Behind this part lies the waist motor of a welding robot, and on it a fitter finds the controls for freeing an axis. Sizes are from the cover's middle, seen from outside. The column has eight M5 threads at ±94 across and ±50.8 and ±152.5 up, round a window of 170 by 290. The cover must hold six push buttons for 16 mm holes, each in a guard collar 26 across; a 22 mm key switch to IEC 60947-5-1, with its locating notch; and a holder for a C cell, with a 34 mm thread and a rim 42 across, 65 deep from the panel's front. All are held by nuts. From 19 below the middle upward, the motor fills the room behind the right half and leaves only about 45 mm. It is opened for greasing and motor changes, in a dusty shop. 25 a year.

No thread is cut in this cover, since every control has its own nut, so 3 mm of mild steel is enough. The laser cuts the outline and all holes in one go; edges are broken and the sheet is painted and printed. It measures 204 by 329, which puts the screws 8 mm from the long edges and the end ones 12 mm from the short edges.

The motor decides the layout. Buttons reach 29 mm in and the key switch 42, and their wires need more, so the controls stand left of the middle or close to it. The buttons form two rows of three, at −58, −26 and 6 across and at 110 and 78 up. Their 32 mm pitch leaves 6 mm between the guard collars. The six buttons are alike, and without numbers a fitter could press a wrong one and let another axis sink. So axis numbers 8 mm high are printed on the paint in black two-part ink, which withstands grease: from left to right, 1 to 3 just above the upper row's collars and 4 to 6 below the lower row's. The cover's middle is only 225 mm above the floor, so a fitter looks down on it, and the collars, which stand out 12 mm, would hide numbers right under them. The tops of 4 to 6 therefore lie 20 mm below their collars, where they can be read from up to 59° above level. To the right of the buttons is printed: "Freed arm sinks. Sling it first."

The key switch sits apart at (−50, −25), in a hole of 22.3 with a notch 3.2 wide that stops it turning. The cell's holder is the deepest, so it goes low, at (−26, −100), under the motor's end.

CAD program (build123d, mm):

```python
"""Service cover."""

from typing import NamedTuple
from build123d import *

PITCH = {3: 0.5, 4: 0.7, 5: 0.8, 6: 1, 8: 1.25, 10: 1.5, 12: 1.75}
CLEAR = {3: 3.4, 4: 4.5, 5: 5.5, 6: 6.6, 8: 9, 10: 11, 12: 13.5}
SINK = {3: (6, 3.5), 4: (8, 4.5), 5: (10, 6), 6: (11, 7), 8: (15, 9), 10: (18, 11), 12: (20, 13)}  # counterbores for ISO 4762


class Cover(NamedTuple):
    way: str
    width: float
    height: float
    thickness: float
    z: float


HATCH_COVER = Cover("+Y", 204, 329, 3, 225)  # the waist motor is changed and its gears are greased through here
SOCKET_W = 44
BUTTON_D, BUTTON_PITCH, BUTTONS_AT = 16, 32, (-26, 110)  # on the hatch, two rows with a brake release for each axis
SWITCH_D, SWITCH_AT, SWITCH_NOTCH = 22, (-50, -25), (3.2, 12.95)  # the buttons work only while this key switch is held; IEC 60947-5-1 hole
HOLDER_D = 34
HOLDER_AT = (-26, -100)
WAYS = {"+X": (1, 0, 0), "-X": (-1, 0, 0), "+Y": (0, 1, 0), "-Y": (0, -1, 0), "+Z": (0, 0, 1), "-Z": (0, 0, -1)}


class Holes(NamedTuple):
    """Like holes in the face that looks that way and lies at that level; spots are the other two coordinates."""
    way: str
    level: float
    spots: list
    d: float
    depth: float
    kind: str = "drilled"  # or tapped, reamed, bored (flat floor, with a lead-in)
    through: bool = False
    sink: tuple = (0, 0)
    onward: float = 0  # the tapping drill runs on by so much

    def points(self, down=0):
        k = "XYZ".index(self.way[1])
        return [Vector(*spot[:k], self.level, *spot[k:]) - Vector(WAYS[self.way]) * down for spot in self.spots]

    def drilled_depth(self):
        return self.depth + (0 if self.through else 3 * PITCH[self.d] if self.kind == "tapped" else 0.6) + self.onward

    def pilot(self):
        return round(self.d - (PITCH[self.d] - 0.01 if self.kind == "tapped" else (0.2 if self.d < 13 else 0.5) if self.kind == "reamed" else 0), 1)


def clearance(way, level, spots, size, depth, sunk=False):
    return Holes(way, level, spots, CLEAR[size], depth, "drilled", True, SINK[size] if sunk else (0, 0))


def cover_holes(cover):
    spots = [(u * (cover.width / 2 - 8), v * (cover.height / 2 - 12)) for u in (1, -1) for v in (1, 1 / 3, -1 / 3, -1)]
    return clearance("+Z", cover.thickness, spots, 5, cover.thickness)


BUTTON_GRID = [(column, row) for row in (0, 1) for column in (-1, 0, 1)]  # axes 1 to 3, then 4 to 6; their numbers and a warning are printed on the paint
BUTTON_SPOTS = [(BUTTONS_AT[0] + BUTTON_PITCH * column, BUTTONS_AT[1] - BUTTON_PITCH * row) for column, row in BUTTON_GRID]
HATCH_HOLES = [*[(at, BUTTON_D + 0.2) for at in BUTTON_SPOTS], (HOLDER_AT, HOLDER_D + 0.3), (SWITCH_AT, SWITCH_D + 0.3)]


def cover_blank(cover, sockets=(), round_holes=()):
    holes = cover_holes(cover)
    with BuildSketch() as blank:
        RectangleRounded(cover.width, cover.height, 6)
        with Locations(*holes.spots):
            Circle(holes.d / 2, mode=Mode.SUBTRACT)
        for z, length in sockets:
            with Locations((0, z)):
                RectangleRounded(SOCKET_W - 8, length - 6, 3, mode=Mode.SUBTRACT)
        for at, d in round_holes:
            with Locations(at):
                Circle(d / 2, mode=Mode.SUBTRACT)
    return blank.sketch


def hatch_blank():
    with BuildSketch() as blank:
        add(cover_blank(HATCH_COVER, round_holes=HATCH_HOLES))
        with Locations(SWITCH_AT):
            Rectangle(*SWITCH_NOTCH, align=(Align.CENTER, Align.MIN), mode=Mode.SUBTRACT)
    return blank.sketch


with BuildPart() as cover:
    extrude(hatch_blank(), HATCH_COVER.thickness)

result = cover.part
```
